- Stands under each of the four columns of a gantry tower and passes the column's load into a concrete hall floor.
- The column is a square tube, 150 x 150 mm with a 5 mm wall. It stands upright on the middle of the part.
- The site supplies M16 floor anchors, four to a column. Their positions are free, but a drill and a socket must get past the column.
- Worst load down: 15 kN, with the loaded trolley at the overhanging end.
- Worst pull up: 5 kN, when the trolley runs into its buffers.
- Dry indoor hall with forklift traffic.
- 80 a year.

The floor needs a broad, flat foot, and the anchors need room outside the tube. A square of 260 mm gives both. Under 15 kN it presses on the concrete with only 15,000 / 67,600 = 0.22 MPa.

The four holes are 17.5 mm for M16 and lie on a 204 mm square. Their centres lie 27 mm outside the column's faces and off its corners, so a 30 mm washer clears the tube by 27 mm, and the centres keep 28 mm to the plate's edge.

I take 20 mm S235. If two anchors on one side hold the whole 5 kN, the plate bends with 5000 x 27 N mm, about 8 MPa over its 260 mm width. The thickness is therefore well above what strength asks; it gives a stiff seat for the column's weld. Laser cutting makes outline and holes in one step without tooling. The corners are rounded to 15 mm, since people walk past them.

The model, in build123d:

```python
"""Base plate."""

import math
from collections import namedtuple
from build123d import *

Metric = namedtuple("Metric", "pitch clearance flats head nut socket")
METRIC = {
    4: Metric(0.7, 4.5, 7, 2.8, 3.2, 3),
    5: Metric(0.8, 5.5, 8, 3.5, 4.7, 4),
    6: Metric(1, 6.6, 10, 4, 5.2, 5),
    8: Metric(1.25, 9, 13, 5.3, 6.8, 6),
    10: Metric(1.5, 11, 16, 6.4, 8.4, 8),
    12: Metric(1.75, 13.5, 18, 7.5, 10.8, 10),
    14: Metric(2, 15.5, 21, 8.8, 12.8, 12),
    16: Metric(2, 17.5, 24, 10, 14.8, 14),
    20: Metric(2.5, 22, 30, 12.5, 18, 17),
}
BASE_PLATE = (260, 260, 20)
X, Y, Z = Vector(1, 0, 0), Vector(0, 1, 0), Vector(0, 0, 1)
ADD, CUT = Mode.ADD, Mode.SUBTRACT
ACROSS = {"x": (Plane.YZ, X), "y": (Plane.XZ, Y), "z": (Plane.XY, Z)}  # sketches read (y, z), (x, z) and (x, y)


def span(size, middle=0):
    return middle - size / 2, middle + size / 2


def corners(width, height, about=(0, 0)):
    return [(u, v) for u in span(width, about[0]) for v in span(height, about[1])]


def outline(*points):
    """A sketch through corners (u, v); (u, v, radius) rounds one."""
    edges, ends = [], []
    for before, corner, after in zip(points[-1:] + points[:-1], points, points[1:] + points[:1]):
        here = Vector(*corner[:2])
        if len(corner) == 2 or not corner[2]:
            ends.append((here, here))
            continue
        back, on = (Vector(*before[:2]) - here).normalized(), (Vector(*after[:2]) - here).normalized()
        half = math.acos(back.dot(on)) / 2
        ends.append((here + back * corner[2] / math.tan(half), here + on * corner[2] / math.tan(half)))
        crown = here + (back + on).normalized() * corner[2] * (1 / math.sin(half) - 1)
        edges.append(Edge.make_three_point_arc(ends[-1][0], crown, ends[-1][1]))
    edges += [Edge.make_line(a[1], b[0]) for a, b in zip(ends, ends[1:] + ends[:1]) if (a[1] - b[0]).length > 1e-6]
    return Face(Wire(edges))


def rectangle(width, height, radius=0, about=(0, 0)):
    (u0, u1), (v0, v1) = span(width, about[0]), span(height, about[1])
    return outline((u0, v0, radius), (u1, v0, radius), (u1, v1, radius), (u0, v1, radius))


def extruded(sketches, axis, start, end, mode=ADD):
    """Extrudes one sketch or several along an axis, from start to end."""
    plane, way = ACROSS[axis]
    faces = [Pos(way * min(start, end)) * (plane * s) for s in (sketches if isinstance(sketches, list) else [sketches])]
    extrude(faces, amount=abs(end - start), dir=way, mode=mode)


def rounds(diameter, axis, start, end, spots=((0, 0),), mode=ADD):
    extruded([Pos(*spot) * Face(Wire.make_circle(diameter / 2)) for spot in spots], axis, start, end, mode)


def holes(diameter, axis, start, end, spots=((0, 0),)):
    rounds(diameter, axis, start, end, spots, CUT)


with BuildPart() as part:
    extruded(rectangle(*BASE_PLATE[:2], 15), "z", 0, BASE_PLATE[2])
    holes(METRIC[16].clearance, "z", 0, BASE_PLATE[2], corners(204, 204))  # M16 floor anchors

result = part.part
```
